A toy squid's head carries eight tentacles round a central drill. Two of these carriers, one above the other, hold the tentacle roots.

- Eight root hooks, 45 degrees apart, four of them square to the stud grid, each 6.8 mm wide with a 3.15 mm round seat. Each seat's axis is tangential, 14.0 mm from the head's axis and 1.6 mm above the carrier's underside.
- Above each carrier, and below the upper one: round elements 15.8 mm across, joined by four studs (4.88 mm across, 1.7 mm high) on an 8 mm square grid. Levels are 3.2 mm high.
- On the axis: a 4.8 mm shaft turns freely in the lower carrier. The upper one shuts in a 5.9 mm ring below it, and the end of a fixed 4.8 mm cross axle reaches 2.8 mm down into it from above.
- Worst load: 67 N outward on one hook seat.
- Hooks come in from outside, then move down 3.2 mm.
- Indoor toy; 100,000 a year.

The hooks need a round bar at eight places and open space around it. I make an octagon of 3.2 mm bars at 14 mm radius, which the 3.15 mm seats grip lightly. Spokes 1.6 mm thick run from a round 15.8 mm centre to the octagon's corners, so they stay clear of the hooks and support each bar at both ends.

The clear bar is 9.9 mm long. As a built-in beam under 67 N it sees 67 × 9.9 / 8 / 3.22 = 26 MPa, which ABS carries.

The centre has four studs on top and a hollow underside that grips four more. Its 4.9 mm hole runs the full 3.2 mm height as a bearing and has a small lead-in below. That still leaves a rim for the 5.9 mm ring to bear on.

It is injection moulded in a straight-draw tool. The parting runs through the middle of the bars, so their round section releases without slides.

CAD program (FreeCAD, mm):

```python
"""Hub frame. A round plate of 2 x 2 with a pin hole, in an octagon of bars on eight spokes."""

import math
import FreeCAD as App
import Part
from FreeCAD import Vector

PITCH = 8.0
PLATE = 3.2
SIDE_GAP = 0.1
TWO = 2 * PITCH - 2 * SIDE_GAP
STUD_D, STUD_H = 4.88, 1.7
SOCKET_D, SOCKET_H = 4.8, 2.0  # grips a stud by 0.08
SCALLOP = 0.02  # the seat that a stud has in a plate's inner walls
TUBE_D = PITCH * math.sqrt(2) - SOCKET_D
WALL, RIB = 1.2, 1.0
LEAD_IN = 0.3
PLATE_DRAFT = 0.6
BAR_D = 3.2
CROSS_D = 4.92
CROSS_SLOT = 1.88
PIN_HOLE = 4.9
CORE_NOTCH_W = 3.6
ROOTS = 8
FRAME_R, SPOKE_T = 14.0, 1.6  # the hub frames' octagon of bars, and its spokes
ORIGIN, Z = Vector(0, 0, 0), Vector(0, 0, 1)


def grid(nx, ny):
    """Places on the stud grid, about the origin."""
    return [((i - (nx - 1) / 2) * PITCH, (j - (ny - 1) / 2) * PITCH) for i in range(nx) for j in range(ny)]


def polar(shape, radius, count, start_angle=0):
    """Copies of a shape, moved out along x and spread round the z axis."""
    moved = shape.translated(Vector(radius, 0, 0))
    return [moved.rotated(ORIGIN, Z, start_angle + i * 360 / count) for i in range(count)]


def disc(radius, height):
    """A cylinder up from z = 0, with its seam on the diagonal, where a socket opens it."""
    return Part.makeCylinder(radius, height).rotated(ORIGIN, Z, 45)


def stud():
    part = Part.makeCylinder(STUD_D / 2, STUD_H)
    top = [e for e in part.Edges if e.BoundBox.ZMin > STUD_H / 2]
    return part.makeChamfer(LEAD_IN, top)


def cross(across, rib, height):
    """A four-ribbed cross. Here it thickens the tube round the pin hole."""
    along_x = Part.makeBox(2 * across, rib, height, Vector(-across, -rib / 2, 0))
    along_y = Part.makeBox(rib, 2 * across, height, Vector(-rib / 2, -across, 0))
    return along_x.fuse(along_y).removeSplitter().common(disc(across / 2, height))


def slab(width, height=PLATE):
    """A round plate's body from z = 0 up; it narrows downward by its draft."""
    bottom = width / 2 - height * math.tan(math.radians(PLATE_DRAFT))
    # the seam lies behind a spoke
    return Part.makeCone(bottom, width / 2, height).rotated(ORIGIN, Z, 180 / ROOTS)


def notches(width, inner, height):
    """The four gaps in a round element's rim, where a neighbour's corner studs stand."""
    return polar(Part.makeBox(PITCH, width, height, Vector(0, -width / 2, 0)), inner, 4, start_angle=45)


def round_underside():
    """The hollow under a round plate of 2 x 2: its tube and its notched rim grip four studs."""
    part = disc(TWO / 2 - WALL, SOCKET_H)
    part = part.cut(disc(TUBE_D / 2 + SCALLOP, SOCKET_H))
    part = part.cut(cross(CROSS_D + 2 * RIB, CROSS_SLOT + RIB, SOCKET_H))
    sockets = polar(Part.makeCylinder(SOCKET_D / 2, SOCKET_H), PITCH / math.sqrt(2), 4, start_angle=45)
    part = part.fuse(sockets).removeSplitter()
    return part.fuse(notches(CORE_NOTCH_W, TWO / 2 - WALL, SOCKET_H)).removeSplitter()


def core_plate_body():
    part = slab(TWO).cut(round_underside())
    studs = [stud().translated(Vector(x, y, PLATE)) for x, y in grid(2, 2)]
    return part.fuse(studs).removeSplitter()


half = 180 / ROOTS
rim, corner = TWO / 2 - WALL / 2, (FRAME_R + BAR_D / 2) / math.cos(math.radians(half))

bar_length = 2 * FRAME_R * math.tan(math.radians(half))
bar = Part.makeCylinder(BAR_D / 2, bar_length, Vector(0, 0, -bar_length / 2))
bar = bar.rotated(ORIGIN, Vector(1, 0, 0), 90).translated(Vector(0, 0, PLATE / 2))
spoke = Part.makeBox(corner - rim, SPOKE_T, PLATE, Vector(0, -SPOKE_T / 2, 0))

part = core_plate_body()
part = part.fuse(polar(bar, FRAME_R, ROOTS))
part = part.fuse(polar(spoke, rim, ROOTS, start_angle=half)).removeSplitter()
part = part.cut(Part.makeCylinder(PIN_HOLE / 2, PLATE))
part = part.cut(Part.makeCone(PIN_HOLE / 2 + LEAD_IN / 2, PIN_HOLE / 2, LEAD_IN))

result = part
Part.show(result)
```
